In a mains power supply a finned heat sink, to be treated as live, stands beside an earthed steel side wall. Insulate the wall from it.

Positions are x from the case's front and z from its underside, in mm:
- Sink: x 45–135, z 7.9–37; fin tips 2.2 from the wall.
- Wall: flat from z 1.8 to its top edge at 38.6.
- Threaded collars, 3.8 across, stand 0.9 inward from the wall at x 38 and x 146.
- The wall has slots round x 81–91 and 125–135, from z 32.7 upward, with steel hooks in them that stay 0.1 behind its inner face.
- Cover: earthed steel, its underside at z 39.6 above the wall; it is put on last, from above.
- Air at up to 70 °C flows past; it must not peel or burn.
- It is put in by hand before the sink. 200,000 a year.

The 2.2 mm gap is air only, and a knock could close it. A sheet on the wall still insulates if a fin touches it. I choose self-adhesive, flame-retardant polycarbonate, 0.25 thick, so the airway hardly narrows.

A plain rectangle is enough, drawn as 102 × 37.2 with 2 mm corners, cut flat on a steel-rule die. It runs from x 41 to 143, between the two sets of collars, so it needs no holes and lies flat. That passes the sink by 4 in front and 8 behind.

In height it covers z 2 to 39.2: clear of the floor's bend below, and above it stands 0.6 over the wall's edge and ends 0.4 below the cover. It also closes the hook slots from inside.

The top sets this height. A sheet that stops at z 38, 0.6 short of the wall's edge, is harder to catch and lift, but it passes the sink by only 1 mm. If the top fin comes to rest on it, the way round its edge to bare steel is 1 + 0.25 = 1.25 mm, half of the 2.5 mm or so that 240 V mains needs along a surface. A voltage test can't prove that distance.

With the top edge at z 39.2, the way over it to the wall is 2.2 + 0.25 + 0.6 = 3.05 mm. The shortest way is 2.2 + 0.4 = 2.6 mm, to the cover. The cover must go on without catching that edge. Its hooks pass only 0.1 behind the sheet, so on the first units the cover has to come off again for a look at the edge. The insulation test has to confirm that the sheet holds; the height of its top edge has to be measured, before the cover hides it.

CAD program (CadQuery, mm):

```python
"""Sink film, lying flat. x runs from the case's front; y = 0 is the film's middle, 20.6 above the case's underside."""

import cadquery as cq

FILM = 0.25
SINK_FILM = (41, 143, 37.2)  # from x to x, and its height: it stands 0.6 above the wall's edge


def film(start, end, wide):
    return (
        cq.Workplane("XY")
        .center((start + end) / 2, 0)
        .rect(end - start, wide)
        .extrude(FILM)
        .edges("|Z")
        .fillet(2)
    )


result = film(*SINK_FILM)
```
